Three thin leads run from the valve coils to a junction box inside a turnstile's base. They need a fixed support on the way, or they would hang in front of the opening through which the valves are serviced. Origin: slewing axis, at the floor plate's top; x runs through the middle of that opening.
- Leads 5.3 across, held near (620, −170) at heights 230, 274 and 312.
- Each sits in a lined clip 12 wide and 2 thick, with one M5 × 12 screw 14 above the lead. Clips are fitted from the side of the slewing axis.
- The opening's edges are at y = ±155, and must stay clear.
- The drum's inside radius is 690. The lid's underside is at height 430.
- Load: the leads' weight, and a tug by hand.
- Oil mist. 10 needed each year.

There is almost no load, so the support only has to be in the right place and stay there. Floor plate and lid are both at hand. An upright bar between them can be welded at both ends and needs no bracket.

I saw it from 25 × 10 flat bar in S235, 430 long. The 25 face takes the 12 wide clips with room to spare and looks towards the slewing axis, from where they are fitted. The bar stands about 5 mm beside the service opening, so it doesn't narrow it, and is well clear of the drum.

Three M5 threads go right through, at heights 244, 288 and 326, each 14 above its lead. A 12 mm screw through a 2 mm clip engages over the full 10 mm, twice its diameter. The holes are drilled and tapped before the bar is welded in, while they are easy to reach.

The model, in FreeCAD:

```python
"""Clip bar.

Origin: the bar's foot, in the middle of the face that takes the clips; x runs into the bar, z up.
In the brief's axes this point stands at (619.7, -170.7, 0), and the bar is turned 30 degrees clockwise, seen from above.
"""

import FreeCAD as App
import Part
from FreeCAD import Vector

PLATE_T = 40
TOP_Z = 470
DRUM_H = TOP_Z - PLATE_T
CLIP_REACH = 14
CLIP_BAR_T = 10
CLIP_BAR_W = 25
LEAD_Z = (352, 314, 270)

LEAD_SEATS = [Vector(0, 0, z - PLATE_T + CLIP_REACH) for z in LEAD_Z]


def bore(at, d, depth):
    return Part.makeCylinder(d / 2, depth, at, Vector(1, 0, 0))


bar = Part.makeBox(CLIP_BAR_T, CLIP_BAR_W, DRUM_H, Vector(0, -CLIP_BAR_W / 2, 0))
for seat in LEAD_SEATS:
    bar = bar.cut(bore(seat, 5, CLIP_BAR_T))

result = bar
Part.show(result)
```
